A brace's knee unit is closed by two half housings; this is the one next to the thigh. The origin is the knee axis, with x forward, y up and z away from the leg. Its back bears on three washers at z = −20, and it meets the other half at z = −6.5. M5 screws pass through at (−17, 162.5), (22.5, 161) and (22.5, 38). It holds one end of two 10 mm pins, at (0, 0) and (3, 167). A lever turns on the first and a damper's eye hangs on the second; each runs against a 21 × 0.5 mm acetal washer, which lies on this half at z = −13 and at z = −6.5. A screwed cap closes each pin from the back, and its head, 13.8 mm across and 2 mm high, must lie sunk. Each pin brings up to 10.3 kN, shared with the other half. Inside go a 20 × 80 × 10 mm cell centred at (44.5, 103), a circuit board above it at z = −6.5 and a small sensor board near the knee. A plastic cover closes the front: forward of x = 34 it stands on this half's rim at z = −14, and two 2.2 mm screws from the back, at (41, 55) and (39, 149), hold it together with the circuit board. The stub of its gate, at (59.6, 103), needs room in that rim. Splashes and knocks are normal. 400 are needed a year.

The half housing is a structural tray: thin where it holds electronics, solid where it holds pins. I mill it from 7075 plate, the back first, which suits 400 a year and keeps both pin bores true to each other.

The pocket's floor is at z = −17.8, so 2.2 mm of wall remains. The 10 mm cell then stays 1.2 mm under the board. Two posts rise from the floor to the seam for the board, and two short ones carry the sensor board.

Round the knee pin a 21 mm boss stands up to z = −13 as the seat of the lever's washer. After the chamfers of bore and pin it bears over 4 mm, so half of 10.3 kN gives 5150 / 40 = 129 MPa. At the upper pin the metal stays solid up to the seam, which gives 10.5 mm of bearing and 49 MPa. The back's outer edge is chamfered 3 mm, towards the leg. Beside the cell, where the side wall is 2.2 mm as well, this leaves only (2.2 + 2.2 − 3) / √2 = 1.0 mm between the pocket's corner and the chamfer.

The model, in CadQuery:

```python
"""Inner housing."""

import math
import cadquery as cq

POINT = math.tan(math.radians(20))


class Bore:
    def __init__(self, at, along, d, depth, kind="drill", sink=0, pitch=0, thread=0, point=POINT):
        self.at, self.along, self.d, self.depth = at, along, d, depth
        self.kind, self.sink, self.pitch, self.thread, self.point = kind, sink, pitch, thread, point


DOWN, UP = -1, 1
FACE, SEAM, TRAY, BACK, FLOOR = 20, -6.5, -14, -20, -17.8
TOP_PIN = (3, 167)
MOUNTS = (((-17, 162.5), 12.2), ((22.5, 161), 10.2), ((22.5, 38), 10.2))
GIRTH = (((-52.5, 30), (-36, 30)), ((-52.5, 62), (-36, 62)), ((-51, 105), (-35, 104)), ((-46.5, 143), (-32, 141)), ((-39, 168), (-27.5, 161)),
         ((-25, 181.5), (-19.5, 172)), ((-9, 186.5), (-6.5, 177)), ((4, 187), (4, 178)), ((17, 184), (15, 176)), ((34, 173.5), (29, 167)),
         ((48, 162.5), (38.5, 158)), ((56.5, 150), (43, 147)), ((60, 132), (44, 131)), ((61.5, 103), (44.5, 103)), ((60.5, 75), (44.5, 76)),
         ((57.5, 52), (44, 54)), ((49.5, 28), (41, 31)), ((37, -3.5), (31, -1)), ((29, -23), (24, -21)))
ROUNDING = 3.2  # the power by which the outline draws in toward the face
COVER_X, BACK_CHAMFER = 34, 3
OUTER_EDGE = ((-56.5, 72, 0), (-6.5, -15.5, 12), (70, 4.5, 0), (70, 190, 0), (-56.5, 190, 0))
INNER_EDGE = (OUTER_EDGE[0], (-16, 47, 15), (-5.5, 32, 8), (-5.5, 20.5, 6), (-17.5, 9, 8), (-16.5, 2, 10), *OUTER_EDGE[1:])
COVER_EDGE = ((COVER_X, 190, 0), (COVER_X, 43, 14), (54, 25, 0), (75, 25, 0), (75, 190, 0))
CHEEK = 13
WASHER_D = 21
CORNER = 3.2  # left by a 6 mm cutter
INNER_POCKET = ((-62, 68, 0), (-62, -25, 0), (24.2, -25, 0), (24.2, 2, 0), (34.5, 2, CORNER), (46.5, 29, 30), (55, 53, 60), (58, 76, 100), (59, 103, 100),
                (57.5, 132, 60), (54, 149, 10), (46, 159.5, 20), (32, 171, 30), (14, 181.5, CORNER), (14, 167, CORNER), (28.5, 167, 5.5), (28.5, 155, 5.5),
                (-23, 155, 5.5), (-23, 168.5, 5.5), (-8, 168.5, CORNER), (-8, 183, CORNER), (-23, 178.5, 18), (-37, 166, 20), (-43.5, 142, 30), (-48, 105, 100),
                (-49.5, 68, 0))
BOSS_D, POST_D, POSTS = 11, 8.5, ((41, 55), (39, 149))
SENSOR_POSTS, SENSOR_POST_D, SENSOR_Z = ((-0.5, 25), (13, 25)), 5, -16.5
PIN_D = 10
PIN_HEAD = 13.8
CAP_SEAT = -17.8
INNER_BORES = (
    *(Bore((*p, BACK), UP, PIN_HEAD + 0.5, CAP_SEAT - BACK, "flat") for p in ((0, 0), TOP_PIN)),
    Bore((0, 0, -CHEEK), DOWN, PIN_D, 7.5, "ream", PIN_D + 0.6), Bore((*TOP_PIN, SEAM), DOWN, PIN_D, 14, "ream", PIN_D + 0.6),
    *(Bore((*p, SEAM), DOWN, 5.5, 14.5) for p, _ in MOUNTS),
    *(Bore((*p, SEAM), DOWN, 2.5, 7) for p in POSTS), *(Bore((*p, BACK), UP, 5, 8.5, "flat") for p in POSTS),
    *(Bore((*p, SENSOR_Z), DOWN, 2, 6, "tap", 0, 0.4, 4.5) for p in SENSOR_POSTS))
GATE_AT = (59.6, 103)
GATE_RELIEF = (12, 0.8)
GATE_LIP = 0.8


def level(z):
    return cq.Workplane("XY", origin=(0, 0, z))


def rounded(corners, z=0):
    """A polygon of (x, y, corner radius), which starts at a sharp corner."""
    outline = level(z).moveTo(*corners[0][:2])
    for k, (x, y, radius) in enumerate(corners[1:], 1):
        if not radius:
            outline = outline.lineTo(x, y)
            continue
        p = cq.Vector(x, y)
        back = (cq.Vector(*corners[k - 1][:2]) - p).normalized()
        ahead = (cq.Vector(*corners[(k + 1) % len(corners)][:2]) - p).normalized()
        half = back.getAngle(ahead) / 2
        reach = radius / math.tan(half)
        start, end = p + back * reach, p + ahead * reach
        middle = p + (back + ahead).normalized() * (radius / math.sin(half) - radius)
        outline = outline.lineTo(start.x, start.y).threePointArc((middle.x, middle.y), (end.x, end.y))
    return outline.close()


def drill(body, bores):
    """Cuts the holes in the body. Threads are plain, at the major diameter."""
    for b in bores:
        core = b.d - b.pitch
        wall = [(b.d, 0), (b.d, b.thread), (core, b.thread), (core, b.depth)] if b.kind == "tap" else [(b.d, 0), (b.d, b.depth)]
        if b.sink:
            wall[:1] = [(b.sink, 0), (b.d, (b.sink - b.d) / 2)]
        tip = b.depth + (0 if b.kind == "flat" or core > 20 else core / 2 * b.point)
        profile = [(d / 2, z * b.along) for d, z in (*wall, (0, tip), (0, 0))]
        body = body.cut(cq.Workplane("XZ", origin=b.at).polyline(profile).close().revolve(360, (0, 0, 0), (0, 1, 0)))
    return body


def inset(points, by):
    """The points of a line that runs clockwise, each moved inward."""
    points, moved = [cq.Vector(*p) for p in points], []
    for k, p in enumerate(points):
        along = cq.Vector(0, 0, 0)
        if k > 0:
            along += (p - points[k - 1]).normalized()
        if k < len(points) - 1:
            along += (points[k + 1] - p).normalized()
        moved.append(p + cq.Vector(along.y, -along.x, 0).normalized() * by[k])
    return moved


def girth(z, wall=0):
    """The unit's outline at height z, drawn in by wall; here that makes the back's chamfer."""
    t = max(z - TRAY, 0) / (FACE - TRAY)
    part, slope = 0.08 * t + 0.92 * t ** ROUNDING, (0.08 + 0.92 * ROUNDING * t ** (ROUNDING - 1)) / (FACE - TRAY)
    points = [(a[0] + (b[0] - a[0]) * part, a[1] + (b[1] - a[1]) * part, z) for a, b in GIRTH]
    points = inset(points, [wall * math.hypot(1, slope * math.dist(a, b)) for a, b in GIRTH])
    steps = [0.0]
    for (a, _), (b, _) in zip(GIRTH, GIRTH[1:]):
        steps.append(steps[-1] + math.dist(a, b))
    corner = cq.Vector(points[0].x, -40, z)
    return cq.Wire.assembleEdges([cq.Edge.makeSpline(points, parameters=steps), cq.Edge.makeLine(points[-1], corner), cq.Edge.makeLine(corner, points[0])])


back = girth(SEAM, BACK_CHAMFER).moved(cq.Location(cq.Vector(0, 0, BACK - SEAM)))
side = girth(SEAM).moved(cq.Location(cq.Vector(0, 0, BACK + BACK_CHAMFER - SEAM)))
housing = (
    cq.Workplane(obj=cq.Solid.makeLoft([back, side, girth(SEAM)], True))
    .intersect(rounded(INNER_EDGE).extrude(30, both=True))
    .cut(rounded(COVER_EDGE, TRAY).extrude(20))
    .cut(rounded(INNER_POCKET, FLOOR).extrude(20))
)
gate_x = max(widest[0] for widest, _ in GIRTH) - GATE_LIP - GATE_RELIEF[0] / 2
housing = housing.cut(level(TRAY).center(gate_x, GATE_AT[1]).circle(GATE_RELIEF[0] / 2).extrude(-GATE_RELIEF[1]))
for places, d, top in (([(0, 0)], WASHER_D, -CHEEK), ([MOUNTS[2][0]], BOSS_D, SEAM), (POSTS, POST_D, SEAM), (SENSOR_POSTS, SENSOR_POST_D, SENSOR_Z)):
    housing = housing.union(level(FLOOR).pushPoints(places).circle(d / 2).extrude(top - FLOOR))
housing = drill(housing, INNER_BORES)

result = housing
```
